- One of four upright rods that join a lifting stage to the carriage that drives it, and guide both.
- It runs in a recirculating ball bush, bore 16 and 37 long, over 74 mm of travel.
- Datum: lower end. It stands on the carriage's flat top; its upper end sits in a round pocket, 16.04 across and 2 deep, whose floor is 162 higher.
- Both neighbours have a 6.6 hole on the rod's axis. From the bearing face to the seat of a screw head is 5.2 above and 12 below.
- Load: a quarter of 2,000 N along the rod.
- Lightly greased, indoors, near a warm plate.
- 240 a year.

Balls run straight on the surface, so it has to be hard and ground. Hardened shaft is sold that way at 16 mm, which leaves only the ends to machine: cut to 162, faced and chamfered 0.5. The chamfer helps the rod into the bush and its pocket.

Each end gets an M6 thread, 15 deep, in the soft core. An M6 × 16 reaches 10.8 in from above and an M6 × 25 reaches 13 from below, so neither bottoms. The running surface stays whole, with no flats or cross holes.

Strength isn't in question: 500 N on the 173 mm² left round the thread is 3 MPa. What matters is that all four rods have one length, or the stage tilts.

The model, in FreeCAD:

```python
"""Guide rod."""

import FreeCAD as App
import Part
from FreeCAD import Vector

PITCH = {3: 0.5, 4: 0.7, 5: 0.8, 6: 1, 8: 1.25, 10: 1.5, 12: 1.75}
CORE = {3: 2.5, 4: 3.3, 5: 4.2, 6: 5, 8: 6.8, 10: 8.5, 12: 10.2}
UP = Vector(0, 0, 1)
DOWN = Vector(0, 0, -1)
EDGE = 0.5  # the usual chamfer
ROD_D = 16
ROD_L = 162


def drill(shape, places, d, deep):
    return shape.cut([Part.makeCylinder(d / 2, deep, point, out * -1) for point, out in places])


def tap_blind(shape, places, size, deep):
    shape = drill(shape, places, size, deep)
    return drill(shape, places, CORE[size], deep + 3 * PITCH[size])


rod = Part.makeCylinder(ROD_D / 2, ROD_L)
rod = rod.makeChamfer(EDGE, [e for e in rod.Edges if isinstance(e.Curve, Part.Circle)])
rod = tap_blind(rod, [(Vector(0, 0, ROD_L), UP), (Vector(0, 0, 0), DOWN)], 6, 15)

result = rod
Part.show(result)
```
